Ahead of each wheel of a rail cart, something must push scrap 15 mm thick or more off the rail. There are four wheels a cart, so 240 a year.

Heights are from the rail's top, lengths from the axle, widths from the flange's face beside the tread toward the outside of the track.

- **Wheel:** axle 125 mm up; tread 250 mm across, from 0 to 90 mm in width; flange 290 mm across, on the other side of 0. The wheel is removed straight down, past your part.
- **Rail head:** from 5 to 65 mm.
- **Support:** an upright steel plate whose front face is 161 mm ahead of the axle and whose lower edge is 74 mm up. Side walls stand at -30 and 110 mm.
- **Load:** 1 kN along the track at the lower edge.

I hang a 96 mm wide strip of 6 mm S235 from the support plate, laser-cut and bent once. Its upper leg laps the plate by 45 mm for welding. Below it, a 64 mm leg turns 30 degrees toward the wheel and ends 12 mm over the rail, under the 15 mm asked.

The wheel's way out settles angle and position. The leg's tip stays 4 mm ahead of the tread's path as the wheel drops. The larger flange would hit it, so the strip starts 8 mm beside the flange and runs to 104 mm, inside the side wall. That leaves the first 3 mm of the rail head unswept.

With 1 kN at the lower edge, the lever to the support plate's edge is 62 mm, which gives 108 MPa. A 4 mm strip would reach 242 MPa, past yield.

The model, in FreeCAD:

```python
"""Rail sweep. It hangs from the support plate ahead of a wheel and pushes away what lies on the rail. The origin lies in its bend, 69 mm over the rail, 164 mm ahead of the axle and 56 mm out from the flange's face; Y points to the wheel, and Z up."""

import math

import FreeCAD as App
import Part
from FreeCAD import Vector

PLATE_T = 6                                         # thickness of the strip
SWEEP_W, SWEEP_LAP, SWEEP_L, SWEEP_BEND = 96, 50, 64, 30        # rail sweeps; a wheel drops out past them
STRAP_R = 10

bend = math.radians(SWEEP_BEND)
mid_r = STRAP_R + PLATE_T / 2                       # radius of the centre line
outer_r = STRAP_R + PLATE_T
centre = Vector(0, mid_r, mid_r * math.tan(bend / 2))


def on_bend(radius, angle):
    """A point on the bend, at an angle from the end of its upright leg."""
    return centre - Vector(0, math.cos(angle), math.sin(angle)) * radius


tip = Vector(0, SWEEP_L * math.sin(bend), -SWEEP_L * math.cos(bend))
across = Vector(0, math.cos(bend), math.sin(bend)) * (PLATE_T / 2)
outer_top = Vector(0, -PLATE_T / 2, SWEEP_LAP)
inner_top = Vector(0, PLATE_T / 2, SWEEP_LAP)

section = Part.Wire([
    Part.LineSegment(outer_top, on_bend(outer_r, 0)).toShape(),
    Part.Arc(on_bend(outer_r, 0), on_bend(outer_r, bend / 2), on_bend(outer_r, bend)).toShape(),
    Part.LineSegment(on_bend(outer_r, bend), tip - across).toShape(),
    Part.LineSegment(tip - across, tip + across).toShape(),
    Part.LineSegment(tip + across, on_bend(STRAP_R, bend)).toShape(),
    Part.Arc(on_bend(STRAP_R, bend), on_bend(STRAP_R, bend / 2), on_bend(STRAP_R, 0)).toShape(),
    Part.LineSegment(on_bend(STRAP_R, 0), inner_top).toShape(),
    Part.LineSegment(inner_top, outer_top).toShape(),
])
sweep = Part.Face(section).extrude(Vector(SWEEP_W, 0, 0))
sweep.translate(Vector(-SWEEP_W / 2, 0, 0))

result = sweep
Part.show(result)
```
